We need a coarse-focus knob for a laboratory microscope, one on each side and 6,000 a year, turned by hand with up to 500 N mm and wiped with 70% ethanol. It is fixed to a metal hub 40 mm across and 6 mm thick; measured outward from the hub's outer face, a 56 mm adjusting ring ends at -7.7 mm and a hollow fine knob, 40 mm wide inside at its mouth, starts at 15.2 mm. On the near side it also houses gears up to 11.7 mm out: 21.4 mm wheels on the axis and on a 3 mm pin 13.2 mm beside it, whose free end, at 12.8 mm, needs support, while a 3 mm shaft passes through the centre and a spring pulls its small gear outward against the knob with 9 N.

The wheels reach 13.2 + 10.7 = 23.9 mm from the axis, so the knob is a hollow cup, 56 mm across at the rim and 22 mm long. It is moulded in ABS with walls of about 2 mm between the flutes. At the rim 500 N mm takes only 500 / 28 = 18 N of finger force.

The outside narrows to 53 mm, which serves as draft. Twenty flutes start 6 mm from the rim and deepen toward the end, so they also release from the mould, and the rim stays round beside the adjusting ring.

Three bosses reach down to the hub at 16 mm radius, for M3 screws from outside. They pass the wheels by at least 0.7 mm, and the fine knob hides the screw heads.

Inside the end wall, a short central boss takes the small gear's 9 N thrust. A second one, with a 3.2 mm blind hole, steadies the pin. Both knobs come from one mould; the far one simply has no gears in it.

CAD program (build123d, mm):

```python
"""Coarse knob. z runs outward from its rim; the hub's outer face is at z = 7."""

import math
from functools import cache
from build123d import *

def sin(angle):
    return math.sin(math.radians(angle))


def cos(angle):
    return math.cos(math.radians(angle))


def tan(angle):
    return math.tan(math.radians(angle))


def polar(radius, angle):
    return radius * cos(angle), radius * sin(angle)


LOW = (Align.CENTER, Align.CENTER, Align.MIN)
FINE_D = 3
RING_AT, TENSION_T, TAB_T, HUB_T, HUB_BOLTS = 47.5, 4, 1, 6, 16
MODULE = 0.4
SMALL = 14
LARGE = 52
CENTRES = MODULE * (SMALL + LARGE) / 2
GEAR_STEP = 2.5
KNOB_D, KNOB_END_D, KNOB_L, KNOB_WALL, FLUTES = 56, 53, 22, 2, 20
KNOB_SCREWS = [polar(HUB_BOLTS, a) for a in (60, 180, 300)]
WAVES = {"Tension spring": (28, 20.3, 0.3, 0.9), "Hinge spring": (34.6, 29, 0.4, 1.7)}  # outside, bore, sheet, free height
SQUEEZE = 0.2  # they sit so much under it, and push with 49 and 66 N
HUB_AT = RING_AT + TENSION_T + TAB_T + WAVES["Tension spring"][3] - SQUEEZE
HUB_FACE = HUB_AT + HUB_T
GEARS_AT = HUB_FACE + 1.6
KNOB_AT = HUB_AT - 1


def turned(profile):
    with BuildPart() as part:
        with BuildSketch(Plane.XZ):
            Polygon(*profile, align=None)
        revolve(axis=Axis.Z)
    return part.part


def post(x, y, z, radius, length, draft):
    """A moulded boss from its free end at z, which widens by the draft over its length; a negative length runs down."""
    return turned([(0, z), (radius, z), (radius + abs(length) * tan(draft), z + length), (0, z + length)]).moved(Pos(x, y))


def roots(part, z):
    """The inside corners that lie at that height."""
    return [edge for edge in part.edges() if abs(edge.center().Z - z) < 0.01 and edge.is_interior]


def fluted(base_d, end_d, length, start, corner, flute_r, count=FLUTES):
    """A solid tapered grip whose flutes begin at start and deepen toward its end."""
    rise = (base_d - end_d) / 2 / length
    a, b = Vector(base_d / 2 - rise * start + flute_r, 0, start), Vector(end_d / 2 + flute_r - 1, 0, length)
    with BuildPart() as grip:
        Cone(base_d / 2, end_d / 2, length, align=LOW)
        fillet(grip.edges().sort_by(Axis.Z)[-1], corner)
        add([Rot(0, 0, 360 * (k + 0.5) / count) * (Plane(a - (b - a) * 0.05, z_dir=b - a) * Solid.make_cylinder(flute_r, length)) for k in range(count)], mode=Mode.SUBTRACT)
    return grip.part


@cache
def coarse_knob_body():
    return fluted(KNOB_D, KNOB_END_D, KNOB_L, 6, 2, 4)


ceiling, sun = KNOB_L - KNOB_WALL, GEARS_AT + 4 * GEAR_STEP + 0.1 - KNOB_AT
with BuildPart() as knob:
    add(coarse_knob_body())
    with BuildPart(mode=Mode.SUBTRACT) as room:
        Cone(KNOB_D / 2 - 2.1, KNOB_END_D / 2 - 2.1, ceiling, align=LOW)
        fillet(room.edges().sort_by(Axis.Z)[-1], 1)
    add([post(x, y, HUB_FACE - KNOB_AT, 3.2, ceiling - HUB_FACE + KNOB_AT + 0.5, 0.7) for x, y in KNOB_SCREWS])
    add([post(x, 0, z, 3, ceiling - z + 0.5, 1) for x, z in ((0, sun), (CENTRES, sun + 0.2))])
    fillet(roots(knob, ceiling), 0.5)
    add([post(x, y, KNOB_L, 1.65, -KNOB_L, 0.6) for x, y in KNOB_SCREWS + [(0, 0)]], mode=Mode.SUBTRACT)
    with Locations((CENTRES, 0)):
        Cylinder(FINE_D / 2 + 0.1, ceiling, align=LOW, mode=Mode.SUBTRACT)

result = knob.part
```
